- Fixed under a model wheelchair's lift-off seat, to keep it in place on an open-topped box.
- Datum: middle of the seat's underside, x forward.
- Box opening, wall to wall: x −75.5 to 41.5, y ±58. The wall tops are level with the seat's underside.
- The backrest stands over x −75.5 to −60.5. Its lowest strip, x −73 to −71.5, is level with the seat's underside; it is fixed and may be used as a catch.
- Glue area on the seat: x ±41.5, y ±42.5, with two 3 mm pins at y ±25 on x 0.
- Electronics start 4 below the seat's underside.
- The seat must not shift in any direction, yet come off without tools: nose up about 3°, then forward.
- Handling loads only; 10 a year.

Four separate blocks in the corners of the opening would lie outside the seat's glue area. Two long rails on a common bar reach the walls from it: their outer edges bear on the side walls, their ends on the end walls, and their rear ends reach 14.7 mm under the backrest, which holds the seat's heel down.

A bar 16 mm wide joins the rails into an H. It crosses the seat's glue area and takes the two pins in 3.1 mm holes, so the piece is placed without a jig. The rails are 116.4 mm long and 10 mm wide, with 0.3 mm of play to every wall: enough to tilt out, too little to rattle much.

At 3 mm thick it stays 1 mm clear of the electronics, and a 3° lift raises its front end over the wall. It is routed from PVC sheet, with 2 mm radii at the corners.

CAD program (CadQuery, mm):

```python
"""Seat cleat. Two rails along the side walls, and a bar across them under the seat's middle, which is the origin in x and y.
The cleat's underside is z = 0, so the seat's underside lies at z = 3."""

import cadquery as cq

SHEET = 3
BOX_W, BOX_REAR, BOX_FRONT = 122, -32, 91
SIDE = BOX_W / 2
INNER, INNER_REAR, INNER_FRONT = SIDE - SHEET, BOX_REAR + SHEET, BOX_FRONT - SHEET
INSIDE_R = 2
DOWEL_HOLE = 3.1
DOWEL_Y = 25
HIDE = 1
FOAM = 10
CORE_T = SHEET + HIDE
CUSHION = CORE_T + FOAM + HIDE
BACK_REAR = INNER_REAR
SEAT_L, SEAT_REAR = 120, BACK_REAR + CUSHION + 0.5
SEAT_X = SEAT_REAR + SEAT_L / 2
CLEAT_W, CLEAT_BAR, CLEAT_PLAY = 10, 16, 0.3  # the cleat fits between all four walls, and its rails hook under the backrest
PITCH = 2.54


def row(middle, way, count, pitch=PITCH):
    """Places in a straight line about their middle."""
    return [(middle[0] + way[0] * pitch * (k - (count - 1) / 2), middle[1] + way[1] * pitch * (k - (count - 1) / 2)) for k in range(count)]


SEAT_DOWELS = row((0, 0), (0, 1), 2, 2 * DOWEL_Y)

rails = (
    cq.Workplane("XY")
    .center((INNER_REAR + INNER_FRONT) / 2 - SEAT_X, 0)
    .rarray(1, 2 * (INNER - CLEAT_PLAY) - CLEAT_W, 1, 2)
    .rect(INNER_FRONT - INNER_REAR - 2 * CLEAT_PLAY, CLEAT_W)
    .extrude(SHEET)
)
bar = cq.Workplane("XY").rect(CLEAT_BAR, 2 * (INNER - CLEAT_W)).extrude(SHEET)

cleat = (
    rails.union(bar)
    .edges("|Z")
    .fillet(INSIDE_R)
    .faces(">Z")
    .workplane(origin=(0, 0, 0))
    .pushPoints(SEAT_DOWELS)
    .hole(DOWEL_HOLE)
)

result = cleat
```
